A fire robot's left-hand equipment cover needs its top and end walls in one piece, 120 a year, splashed with water and warmed by fire. From the ground under the hull's middle (x aft, y right, z up), it stands on a deck at z 138 between two side plates 96 apart, centred on y −145, and meets M4 blocks with faces at x ±263 and holes at z 146. It carries a 22 mm stop button at (131, −148), which reaches 45 down, needs 30 more for its lead and takes a 150 N blow, a 19 mm power button at (183, −148) and a 6.35 mm antenna at (218, −177); radio leads rise to z 187 aft of x −30, and ahead of x −70 the swinging nozzle comes down to z 181.

Two heights are needed: room for the button aft, and a low front under the nozzle. I fold one strip of 2 mm 5052 along a stepped line. This alloy bends without cracking, stands water and welds to the side plates.

The front lies at z 177, which leaves the nozzle 4 mm. The rear lies at z 217, so the stop button ends at z 172 with 34 mm below it for the lead. Six bends of 2 mm inside radius make the whole shape, including the slopes at both ends.

For the blow on the button, the sheet spans 96 mm between the side plates: 150 × 96 / 4 = 3.6 N m. With the hole taken off, a strip 73.6 mm wide has 49 mm³, so it sees about 73 MPa.

Panel holes are 0.4 mm over size. A 4.5 mm hole in each end wall takes the M4 screw. All are cut in the flat.

The model, in build123d:

```python
"""Left cover top. x and z are the robot's; y runs from the cover's own middle, which lies at y -145 on the robot."""

from math import atan2, cos, dist, pi, sin, sqrt, tan
from build123d import *

CLEAR = {3: 3.4, 4: 4.5, 5: 5.5, 6: 6.6, 8: 9.0}
HULL_L = 530
HULL_W = 390
DECK_Z = 138
COVER_W, COVER_T, COVER_R = 100, 2, 2
COVER_Y, COVER_LOW, COVER_HIGH = (HULL_W - COVER_W) / 2, 177, 217
COVER_LINE = [(-HULL_L / 2, DECK_Z), (-HULL_L / 2, 158), (-245, COVER_LOW), (-65, COVER_LOW), (-45, COVER_HIGH),
              (230, COVER_HIGH), (HULL_L / 2, COVER_LOW), (HULL_L / 2, DECK_Z)]
BLOCK = 16
COVER_SCREW_Z = DECK_Z + BLOCK / 2
STOP_AT = (131, -148)
POWER_AT = (183, -148)
ANTENNA_AT = (218, 177)
STOP_D, POWER_D, ANTENNA_D = 22, 19, 6.35  # 22 and 19 mm panel buttons, SMA bulkhead
PANEL_PLAY = 0.4
VALVE_BAY = (99, 197, 171, 152, 4)  # cut out of the right-hand cover only, not of this one: from and to in x, end in y, floor, corner


def outline(points):
    """A face through the points. A third number is the radius of the arc that leads to that point, counter-clockwise if positive."""
    edges = []
    for a, b in zip(points[-1:] + points, points):
        chord = dist(a[:2], b[:2])
        if chord > 1e-6 and len(b) == 2:
            edges.append(Edge.make_line(a[:2], b))
        elif chord > 1e-6:
            bulge = (abs(b[2]) - sqrt(max(b[2] ** 2 - chord ** 2 / 4, 0))) / chord * (1 if b[2] > 0 else -1)
            crown = ((a[0] + b[0]) / 2 + bulge * (b[1] - a[1]), (a[1] + b[1]) / 2 - bulge * (b[0] - a[0]))
            edges.append(Edge.make_three_point_arc(a[:2], crown, b[:2]))
    face = Face(Wire(edges))
    return face if face.normal_at().Z > 0 else -face


def turn_at(a, b, c):
    """The angle through which a line from a over b to c turns left, in radians."""
    return (atan2(c[1] - b[1], c[0] - b[0]) - atan2(b[1] - a[1], b[0] - a[0]) + pi) % (2 * pi) - pi


def filleted(corners):
    """Points for outline() from corners whose third number is a fillet radius."""
    points = []
    for a, b, c in zip(corners[-1:] + corners, corners, corners[1:] + corners[:1]):
        if len(b) == 2:
            points.append(b)
            continue
        turn = turn_at(a, b, c)
        back = b[2] * tan(abs(turn) / 2)
        ends = [tuple(b[i] + (p[i] - b[i]) * back / dist(p[:2], b[:2]) for i in (0, 1)) for p in (a, c)]
        points += [ends[0], (*ends[1], b[2] if turn > 0 else -b[2])]
    return points


def backward(points):
    arcs = [p[2:] for p in points[1:]] + [()]
    return [(*p[:2], *(-r for r in arc)) for p, arc in zip(points, arcs)][::-1]


def half_section(outside, inside=None):
    """Half of a round piece, from its outer and inner lines of (radius, z)."""
    return Plane.XZ * outline(outside + backward(inside or [(0, outside[0][1]), (0, outside[-1][1])]))


def sheet_side(line, side, thickness, radius):
    """A folded sheet's face that lies side (0 or thickness) to the right of the line, with its bend radii."""
    corners = []
    for k, b in enumerate(line):
        a, c = line[max(k - 1, 0)], line[min(k + 1, len(line) - 1)]
        turn = turn_at(a, b, c) if 0 < k < len(line) - 1 else 0
        way = (atan2(b[1] - a[1], b[0] - a[0]) if k else atan2(c[1] - b[1], c[0] - b[0])) + turn / 2 - pi / 2
        at = (b[0] + side * cos(way) / cos(turn / 2), b[1] + side * sin(way) / cos(turn / 2))
        corners.append((*at, radius + (side if turn > 0 else thickness - side)) if turn else at)
    return filleted(corners)


def folded(line, thickness, radius):
    """The section of a folded sheet that lies to the right of the line."""
    return outline(sheet_side(line, 0, thickness, radius) + backward(sheet_side(line, thickness, thickness, radius)))


def slab(x0, x1, y0, y1, radius=0):
    return outline(filleted([(x, y, radius) if radius else (x, y) for x, y in ((x0, y0), (x1, y0), (x1, y1), (x0, y1))]))


def facing(at, way):
    return Location(Plane(at, z_dir=way))


def hole(d, depth, bore=None, sink=None):
    """A hole down from each location, with a counterbore (diameter, depth) or a 90 degree countersink."""
    mouth = [(d / 2, -bore[1]), (bore[0] / 2, -bore[1]), (bore[0] / 2, 0)] if bore else [(d / 2, (d - sink) / 2), (sink / 2, 0)] if sink else [(d / 2, 0)]
    add(Solid.revolve(half_section([(d / 2, -depth), *mouth]), 360, Axis.Z), mode=Mode.SUBTRACT)


def cover_holes(side):
    """Holes in the top of the left (-1) or right (1) cover, from its own middle: x, y and diameter."""
    buttons = [(*STOP_AT, STOP_D), (*POWER_AT, POWER_D)] if side < 0 else []
    return [(x, y - side * COVER_Y, d + PANEL_PLAY) for x, y, d in (*buttons, (ANTENNA_AT[0], side * ANTENNA_AT[1], ANTENNA_D))]


def cover_bays(side):
    """What is cut out of the top of the left (-1) or right (1) cover, from its own middle."""
    front, rear, end, _, corner = VALVE_BAY
    return [slab(front, rear, -COVER_W, end - COVER_Y, corner)] if side > 0 else []


side = -1

with BuildPart() as top:
    extrude(Plane.XZ * folded(COVER_LINE, COVER_T, COVER_R), COVER_W / 2 - COVER_T, both=True)
    for bay in cover_bays(side):
        extrude(bay, COVER_HIGH, mode=Mode.SUBTRACT)
    with Locations(*[facing((s * HULL_L / 2, 0, COVER_SCREW_Z), (s, 0, 0)) for s in (-1, 1)]):
        hole(CLEAR[4], COVER_T)
    for x, y, d in cover_holes(side):
        with Locations((x, y, COVER_HIGH)):
            hole(d, COVER_T)

result = top.part
```
